Left and right swing arms of a rover pivot on the two ends of one fixed shaft, which crosses below the body. Distances are from the rover's centre plane and apply to both sides.

- Side plates: 112 to 122 mm, bore 15.02 mm. The shaft must set their spacing.
- A loose collar at 122 to 130.5, then two bearings, 15 mm bore, at 130.5 to 139.5 and 165.5 to 174.5, with a spacer between their inner rings.
- The whole stack, from side plate to outer bearing, must be clamped by an M8 screw and washer at each end.
- The underside of the body tray is 13 mm above the shaft's axis.
- A 3 g knock at a wheel bends the shaft with up to 60 N m at the side plate's outer face.
- Dusty surroundings. Quantity: 80 a year.

The bearings fix the ends at 15 mm. There 60 N m gives 60,000/331 mm³ = 181 MPa, which heat-treated 42CrMo4 carries with a wide margin.

Between the side plates the shaft is 22 mm thick. Its two shoulders, 224 mm apart, set the plates' spacing, and its 11 mm radius passes 2 mm under the tray.

Overall length is 348 mm. Each end stops at 174, so it lies 0.5 mm inside the outer bearing's face. The washer then presses on the inner ring and not on the shaft, and one screw clamps bearings, spacer, collar and side plate against the shoulder. The M8 threads are 18 mm deep.

It is turned from bar, one end after the other. The ends are alike, so it can go in either way round, and 0.5 mm chamfers lead it into plates and bearings.

CAD program (build123d, mm):

```python
"""Pivot shaft."""

import math
from build123d import *

TRACK = 470
BEAD_Z = 12
DISC_Z = 149
TYRE_Z = (BEAD_Z + DISC_Z) / 2
HUB_X = TRACK / 2 - TYRE_Z
PITCH = {3: 0.5, 4: 0.7, 5: 0.8, 6: 1, 8: 1.25, 10: 1.5}
PIVOT_D = 15
PIVOT_FLANGE_T = 20
TRAY_X = 112
SHAFT_END = HUB_X + PIVOT_FLANGE_T - 0.5


def broken(profile):
    """A turned profile of (diameter, z) or (diameter, z, chamfer), as points (radius, z) with its chamfers cut."""
    corners, points = [Vector(p[0] / 2, p[1]) for p in profile], []
    for k, (corner, given) in enumerate(zip(corners, profile)):
        near = (corners[k - 1], corners[(k + 1) % len(corners)])
        points += [corner + (n - corner).normalized() * given[2] for n in near] if len(given) > 2 else [corner]
    return [(p.X, p.Y) for p in points]


def outline(points, radius=0, plane=Plane.XY):
    """A sketch through the points, with its corners rounded."""
    with BuildSketch(plane) as sketch:
        Polygon(*points, align=None)
        if radius:
            fillet(sketch.vertices(), radius)
    return sketch.sketch


def spin(profile, mode=Mode.ADD):
    revolve(outline(broken(profile), plane=Plane.XZ), Axis.Z, mode=mode)


def rounds(d, spots, start, end, plane=Plane.XY, mode=Mode.ADD):
    """Cylinders at the spots of a plane, from one height to another."""
    with Locations(*[plane.location * Pos(x, y, (start + end) / 2) for x, y in spots]):
        Cylinder(d / 2, abs(end - start), mode=mode)


def holes(d, spots, start, end, plane=Plane.XY):
    rounds(d, spots, start, end, plane, Mode.SUBTRACT)


def tapped(m, spots, mouth, depth, plane=Plane.XY):
    """Blind tapped holes, drilled three pitches deeper; depth is signed."""
    holes(m, spots, mouth, mouth + depth, plane)
    holes(m - PITCH[m], spots, mouth, mouth + depth + math.copysign(3 * PITCH[m], depth), plane)


PIVOT_SHAFT = [(0, -SHAFT_END), (PIVOT_D, -SHAFT_END, 0.5), (PIVOT_D, -TRAY_X), (22, -TRAY_X, 0.5), (22, TRAY_X, 0.5), (PIVOT_D, TRAY_X), (PIVOT_D, SHAFT_END, 0.5), (0, SHAFT_END)]
PIVOT_THREAD_L = 18

with BuildPart() as shaft:
    spin(PIVOT_SHAFT)
    for way in (1, -1):
        tapped(8, [(0, 0)], way * SHAFT_END, -way * PIVOT_THREAD_L)

result = shaft.part
```
